Each finger of a robot hand hinges on a small block fixed to the palm's back shell. We need 800 a year. Measure from the hinge pin (2 mm steel, held in the finger): X toward the fingertip, Y toward the palm side.

- Shell seat: floor at Y −3.5, side walls opening from 5.8 to 7.0 mm apart over 1.8 mm, with an M3 clearance hole from behind at X −7.9.
- A cover leaves 7.3 mm of width. Its back wall stands at X −10.8 and its underside at Y 4.0.
- The finger's fork is 7.5 mm wide inside, leaves 4 mm beyond the pin, and swings 90°.
- When open, a lug on the finger comes to rest at X −2.2, Y −4 to −8.9, pressing toward the shell with up to 133 N. A notch for the spring, 4.6 mm wide, splits the lug, and its edge at Y −8.9 is rounded by 0.4 mm. The shell has a firm face behind it at X −4.2.
- A return spring, 4.2 mm across, runs from (−12.4, −18.6) to the finger. At full bend its line passes 4.6 mm from the pin.

The finger must not wobble on the palm.

Wobble comes from two places, the seat and the hinge. The foot is tapered like the shell's groove, so that one M3 screw from behind draws it in until no play is left. With its back at Y −3.5, like the seat's floor, a foot that sinters 0.1 mm narrow would land on the floor and keep that 0.1 mm of play. So the foot's back lies at Y −3.2 behind X −4.2, and over those 0.3 mm the taper can take up 0.2 mm. The screw cuts its own thread in a 2.4 mm pilot through the full 7.0 mm of height. The pin runs in a hole drilled to 2.05 mm, in a body 7.0 mm wide, which leaves 0.25 mm a side in the fork. Its 0.05 mm of play over the 6.4 mm between its lead-ins lets a fingertip 90 mm out move 0.7 mm each way; a 2.15 mm hole would allow 2.1 mm. The hole is sintered at 1.9 mm, so that even one that comes out 0.1 mm wide gets its size from the drill.

The open stop is a 2 mm tab between the finger's lug and the shell's face, so the 133 N passes through it as plain compression. The spring's trough splits the tab's lower part, and the lug is notched to match, so the two meet on a strip each side of the spring: 2 × 1.2 × 4.5 = 10.8 mm². That makes 12 MPa, which PA12 bears easily.

That trough is 4.6 mm wide for the 4.2 mm coil. It leaves 4.55 − 2.3 − 1.03 = 1.2 mm of wall round the pin. Sintering forms the taper, tab and trough in one go; only the hinge hole is drilled.

CAD program (FreeCAD, mm):

```python
"""Knuckle."""

import FreeCAD as App
import Part
from FreeCAD import Vector

HINGE_HOLE = 1.9  # as sintered; a drill then opens it to 2.05 mm, in which the 2 mm pin turns
LEAD_IN, TONGUE_EDGE = 0.3, 0.5  # chamfers: at each pin hole, and round each tongue that enters a fork
M3_PILOT = 2.4
KNUCKLE_COIL_ROOM = 4.6
FLEXION = 90
FAR = 150  # beyond any piece, for cuts that go right through
BASE_TOP = -4.2
FINGER_TONGUE = 3.5  # half the knuckle's own width
KNUCKLE_BACK, KNUCKLE_FRONT, KNUCKLE_FOOT, KNUCKLE_NOSE, KNUCKLE_SCREW = -3.5, 3.8, -10.6, 3.5, -7.9
STOP_FACE, STOP_BACK = -2.2, -8.9  # the open finger's lug bears on the knuckle's stop on both sides of the spring
SADDLE_H, SADDLE_TAPER, SADDLE_GAP = 1.8, 0.6, 0.3  # its screw draws a knuckle into a tapered saddle, to take up its play; the gap is kept over the saddle's floor
KNUCKLE_SPRING_PIN = (1, -7.5)
KNUCKLE_SPRING_END = (-12.4, -18.6)
KNUCKLE_STOP = [(BASE_TOP, -3), (STOP_FACE, -3), (STOP_FACE, STOP_BACK), (BASE_TOP + TONGUE_EDGE, STOP_BACK), (BASE_TOP, STOP_BACK + TONGUE_EDGE)]
KNUCKLE_SPRING_NECK = 2.6


def outline(points):
    """A face through points."""
    return Part.Face(Part.makePolygon(points + points[:1]))


def block(xs, ys, zs):
    return Part.makeBox(xs[1] - xs[0], ys[1] - ys[0], zs[1] - zs[0], Vector(xs[0], ys[0], zs[0]))


def pin_bore(d, low, high):
    """A pin's hole with a lead-in at low and at high, which are the knuckle's two faces."""
    profile = [(0, low), (d / 2 + LEAD_IN, low), (d / 2, low + LEAD_IN), (d / 2, high - LEAD_IN), (d / 2 + LEAD_IN, high), (0, high)]
    return outline([Vector(x, 0, z) for x, z in profile]).revolve(Vector(0, 0, 0), Vector(0, 0, 1), 360)


def spring_trough():
    """Room for a knuckle spring's coil where it comes nearest to the hinge, with the finger fully bent."""
    anchor = Vector(*KNUCKLE_SPRING_END, 0)
    pin = App.Rotation(Vector(0, 0, 1), FLEXION).multVec(Vector(*KNUCKLE_SPRING_PIN, 0))
    along = (pin - anchor).normalize()
    low = KNUCKLE_SPRING_NECK - 0.2
    return Part.makeCylinder(KNUCKLE_COIL_ROOM / 2, 30 - low, anchor + along * low, along)


def mirrored(half):
    """A symmetric outline from its half on the +y side."""
    return half + [(x, -y) for x, y in reversed(half)]


def across(half):
    return -half, half


def tongue(half):
    """What goes between the cheeks of the next link, with a lead-in round both faces."""
    part = block((KNUCKLE_FOOT, KNUCKLE_NOSE), (KNUCKLE_BACK, KNUCKLE_FRONT), across(half))
    for x, y, radius in ((KNUCKLE_NOSE, KNUCKLE_BACK, 3.4), (KNUCKLE_NOSE, KNUCKLE_FRONT, 3.2), (KNUCKLE_FOOT, KNUCKLE_FRONT, 0.8)):
        corner = [e for e in part.Edges if (e.CenterOfMass - Vector(x, y, 0)).Length < 1e-4]
        part = part.makeFillet(radius, corner)
    rims = [e for e in part.Edges if abs(abs(e.CenterOfMass.z) - half) < 1e-4]
    return part.makeChamfer(TONGUE_EDGE, rims)


def saddle(top, half):
    """The section of a knuckle's tapered back, and of what lies above it."""
    return mirrored([(KNUCKLE_BACK, FINGER_TONGUE - SADDLE_TAPER), (KNUCKLE_BACK + SADDLE_H, FINGER_TONGUE), (KNUCKLE_BACK + SADDLE_H, half), (top, half)])


def make_knuckle():
    corners = block((KNUCKLE_FOOT - 1, BASE_TOP), (KNUCKLE_BACK - 1, 0), across(5))
    section = outline([Vector(KNUCKLE_FOOT - 2, y, z) for y, z in saddle(1, 6)])
    corners = corners.cut(section.extrude(Vector(2 - KNUCKLE_FOOT, 0, 0)))

    knuckle = tongue(FINGER_TONGUE).cut(corners)
    knuckle = knuckle.cut(block((KNUCKLE_FOOT - 1, BASE_TOP), (KNUCKLE_BACK - 1, KNUCKLE_BACK + SADDLE_GAP), across(5)))  # the taper grips before the foot meets the floor
    stop = outline([Vector(x, y, -FINGER_TONGUE) for x, y in KNUCKLE_STOP]).extrude(Vector(0, 0, 2 * FINGER_TONGUE))
    knuckle = knuckle.fuse(stop).removeSplitter()  # the tab that stops the finger when it is open
    knuckle = knuckle.cut(spring_trough())
    knuckle = knuckle.cut(pin_bore(HINGE_HOLE, *across(FINGER_TONGUE)))
    knuckle = knuckle.cut(Part.makeCylinder(M3_PILOT / 2, 2 * FAR, Vector(KNUCKLE_SCREW, -FAR, 0), Vector(0, 1, 0)))
    return knuckle.removeSplitter()


result = make_knuckle()
Part.show(result)
```
